A skin is wanted for the driven thumb of a prosthetic hand, to hide and pad the joint and its wires without holding the motor back; 60 a year, in sweat and daily rubbing. Measured from the flexing axis along the thumb, the rigid body starts at 15 mm, is 17.6 mm wide and 27.4 mm deep as far as about 40 mm, and narrows to 14 x 17 mm at its end, about 67 mm out, where a bare fingertip begins. Behind the body the thumb flexes through 60 degrees on a bracket 6 mm thick that swings under the palm, and the skin must stay on by itself, yet come off for repairs.

The joint turns 60 degrees, so a tight sleeve would stretch at every stroke and work against the motor. This one is loose and folded. Its width swells and narrows along the thumb, from 24.4 mm near the joint to 18.4 mm farther out. The waists between lie over the rigid body, from 15 mm outward, and do not bend with the joint. The loose skirt behind them does: it gives way where the bracket pushes its lip aside.

Chloroprene rubber stands sweat and rubbing, and a 1 mm wall folds easily. At the first waist there is still about 1.5 mm of air each side of the body.

Only the far end grips. There a cuff nearly 4 mm long is moulded 0.45 mm smaller all round than the body and is stretched over it, so no glue is needed. It stops 0.3 mm short of the bare tip.

The rear mouth is wide and cut at a slant, to reach over the bracket. It also lets the moulding core out. The two mould halves part in the thumb's middle plane, and the rubber stretches as the core's swellings pass the waists.

The part in build123d (millimetres):

```python
"""Thumb gaiter."""

import math
from build123d import *

GAITER_WALL, GAITER_GRIP = 1, 0.45
SLEEVE_CUFF = 2
THUMB_BODY_ROWS = [(15, 3.2, 19, -24.2, 17.6, 5.2), (39.5, 3.2, 39.5, -24.2, 17.6, 5.2), (45.5, 2.9, 45.5, -23.9, 17.2, 3.4), (50, 1.4, 50, -21.6, 16, 3),
                   (60, -2, 57, -22.2, 15, 3), (70.6, -7.6, 64, -23.6, 14, 3.4)]
THUMB_TIP_AT, THUMB_TIP_ANGLE = (67.3, -15.6), 22.5
THUMB_FOLDS = [[(-14.5, 0.5, 16, -30, 22, 3), (2, 6.6, 20, -27.6, 24.4, 3.6), (15, 6.8, 24, -26.4, 22.6, 3.6)],
               [(15, 6.8, 24, -26.4, 22.6, 3.6), (22, 7.4, 29.5, -27.2, 23.4, 3.4), (29, 5.4, 35, -25.8, 21.2, 4)],
               [(29, 5.4, 35, -25.8, 21.2, 4), (35, 5.6, 39.5, -26.2, 22, 3.8), (41, 4.5, 44, -25.2, 20.4, 4.2)],
               [(41, 4.5, 44, -25.2, 20.4, 4.2), (45.5, 4.3, 47.5, -24.9, 20.6, 3.2), (51, 2.5, 50.5, -22.8, 18.6, 3)],
               [(51, 2.5, 50.5, -22.8, 18.6, 3), (61, -0.8, 57, -23.8, 18.4, 3), (70.9, -6.9, 63.7, -24.3, 15.4, 3.4)]]


def polar(radius, angle):
    return radius * math.cos(math.radians(angle)), radius * math.sin(math.radians(angle))


def oval(x_top, z_top, x_bottom, z_bottom, width, fullness):
    """The two sides of a section from its top to its bottom point; fullness 2 is an ellipse, 6 nearly square."""
    middle, half = Vector(x_top + x_bottom, 0, z_top + z_bottom) / 2, Vector(x_top - x_bottom, 0, z_top - z_bottom) / 2
    points = []
    for k in range(24):
        down, side = polar(1, 15 * k)
        reach = (abs(down) ** fullness + abs(side) ** fullness) ** (-1 / fullness)
        points.append(middle - half * down * reach + Vector(0, width / 2, 0) * side * reach)
    along = Vector(0, points[1].Y - points[0].Y, 0)
    return [Edge.make_spline(side, [along * way, along * -way], parameters=list(range(13)), scale=False) for side, way in ((points[:13], 1), (points[12:] + points[:1], -1))]


def inset(row, wall):
    x_top, z_top, x_bottom, z_bottom, width, fullness = row
    share = wall / math.hypot(x_top - x_bottom, z_top - z_bottom)
    dx, dz = (x_top - x_bottom) * share, (z_top - z_bottom) * share
    return x_top - dx, z_top - dz, x_bottom + dx, z_bottom + dz, width - 2 * wall, fullness


def skin(rows, wall=0, ruled=False):
    """A solid through rows, smaller all round by wall."""
    sections = [oval(*inset(row, wall)) for row in rows]
    sides = [face for k in (0, 1) for face in Shell.make_loft([Wire([section[k]]) for section in sections], ruled).faces()]
    return Solid(Shell([*sides, Face(Wire(sections[0])), Face(Wire(sections[-1]))]))


def folded(folds, wall=0):
    first, *others = [skin(rows, wall) for rows in folds]
    return first.fuse(*others).solid()


THUMB_TIP = Pos(THUMB_TIP_AT[0], 0, THUMB_TIP_AT[1]) * Rot(0, THUMB_TIP_ANGLE, 0)


def toward_thumb_tip(start):
    return Solid.make_box(30, 60, 60, Plane(THUMB_TIP * Pos(start, -30, -30)))


def thumb_room():
    """The inside of the thumb's gaiter, which ends in a cuff that is stretched over the body."""
    loose = folded(THUMB_FOLDS, GAITER_WALL) - toward_thumb_tip(-2 * SLEEVE_CUFF)
    return (loose + (skin(THUMB_BODY_ROWS[-2:], GAITER_GRIP, ruled=True) & toward_thumb_tip(-2 * SLEEVE_CUFF))).solid()


with BuildPart() as gaiter:
    add(folded(THUMB_FOLDS))
    add(thumb_room(), mode=Mode.SUBTRACT)
    add(toward_thumb_tip(-0.3), mode=Mode.SUBTRACT)

result = gaiter.part
```
